In an air-opened, spring-shut vacuum valve, a stem links the poppet to the piston and moves 25 mm; a bellows round it keeps it out of the vacuum, in room air. Measured from the end of the poppet's hub with the valve shut, the hub has an M10 thread 16 mm deep, an O-ring of 16 x 2 mm lies at 66.4 to 69 mm, a bronze bush of 16 mm bore at 69 to 89 mm, and the piston's near face at 91 mm; the piston's web is 10 mm thick with a 10.2 mm hole, has a 13.2 mm recess for an O-ring on the near side, and is held by an M10 locking nut. The stem is pushed in through bush and O-ring from the piston's side, air at 6 bar acts on the 80 mm piston, and 30 stems are needed a year.

Bush and O-ring both run on this stem, so it is turned from bright stainless steel 316L bar, which will not rust in room air, and ground to 15.96 mm, 0.04 mm under the bush's bore. The ground length runs up to the piston at 91 mm and so stays under bush and O-ring through the whole stroke. The leading end has a cone, 0.6 mm deep over 2 mm, because a sharp edge would cut the O-ring as the stem goes in. At the piston the stem steps down to 10 mm; the shoulder seats the piston and covers its O-ring recess. The nut's thread begins 1 mm inside the web, so the nut clamps the piston before it runs out of thread. The thread reliefs are the weakest sections, 7.7 mm across: 0.6 × π/4 × (80² − 16²) = 2.9 kN, over 46.6 mm², is 62 MPa.

The piston end has a hexagon socket, 5 mm across flats, as in an M10 set screw, and 5 mm deep. A key in it keeps the stem from turning while a ring spanner tightens the locking nut; without it, the nut's torque would pass through the poppet into the bellows. The same key screws the stem into the hub, with the poppet held by its rim. The socket is broached in a drilled hole of 5.1 mm, 7 mm deep, which reaches only the nut's last turns, so the reliefs stay the weakest sections.

The model, in build123d:

```python
"""Valve stem. z = 0 bears on the poppet's hub."""

from build123d import *

O, X, Y, Z = Vector(0, 0, 0), Vector(1, 0, 0), Vector(0, 1, 0), Vector(0, 0, 1)
VALVE_LEG = 88
VALVE = 100
VALVE_SEAT = 50
SPIGOT = 4
POPPET_HUB = (24, 27)
BONNET = 24
STEM_D = 16
STEM_PLAY = 0.04
STEM_THREAD = 10
STEM_STUDS = (14, 24)
STEM_RELIEF = (7.7, 3)
STEM_SOCKET = (5, 5)  # the hexagon by which a key holds the stem: across flats, deep
SOCKET_DRILL = (5.1, 7)  # the hole in which it is broached: across, deep
SEAL_LEAD = (1.2, 2)  # the cone that leads an O-ring in: across, long
PISTON_WEB = 10
PISTON_GAP = 2
BONNET_Z = VALVE_LEG + VALVE / 2
STEM_Z, CYLINDER_Z = VALVE_SEAT + POPPET_HUB[1], BONNET_Z + BONNET
PISTON_Z = CYLINDER_Z + SPIGOT + PISTON_GAP


def spot(at, way=Z, across=None):
    """A place whose z lies along way and whose x lies along across."""
    way = Vector(way)
    return Location(Plane(Vector(at), x_dir=across if across is not None else Y if abs(way.X) > 0.9 else X, z_dir=way))


def turned(profile, at=O, way=Z, mode=Mode.ADD):
    """Revolves a profile of (diameter, z)."""
    with BuildPart(mode=Mode.PRIVATE) as body:
        with BuildSketch(Plane.XZ):
            Polygon(*[(d / 2, z) for d, z in profile], align=None)
        revolve(axis=Axis.Z)
    with Locations(*[spot(p, way) for p in (at if isinstance(at, list) else [at])]):
        add(body.part, mode=mode)


STEM_LONG = PISTON_Z - STEM_Z
STEM_NECK = STEM_LONG + PISTON_WEB - 1  # the piston's seat ends here, and its nut's thread begins

d, m, (root, relief) = STEM_D - STEM_PLAY, STEM_THREAD, STEM_RELIEF
low, top = -STEM_STUDS[0], STEM_LONG + STEM_STUDS[1]
(flats, socket), (drill, deep) = STEM_SOCKET, SOCKET_DRILL
with BuildPart() as p:
    turned([(0, low), (m - 2, low), (m, low + 1), (m, -relief), (root, -relief), (root, 0), (d - SEAL_LEAD[0], 0), (d, SEAL_LEAD[1]), (d, STEM_LONG), (m, STEM_LONG),
            (m, STEM_NECK - relief), (root, STEM_NECK - relief), (root, STEM_NECK), (m, STEM_NECK), (m, top - 1), (m - 2, top),
            (drill, top), (drill, top - deep), (0, top - deep - 0.3 * drill)])
    with BuildSketch(Plane.XY.offset(top)):
        RegularPolygon(flats / 2, 6, major_radius=False)
    extrude(amount=-socket, mode=Mode.SUBTRACT)

result = p.part
```
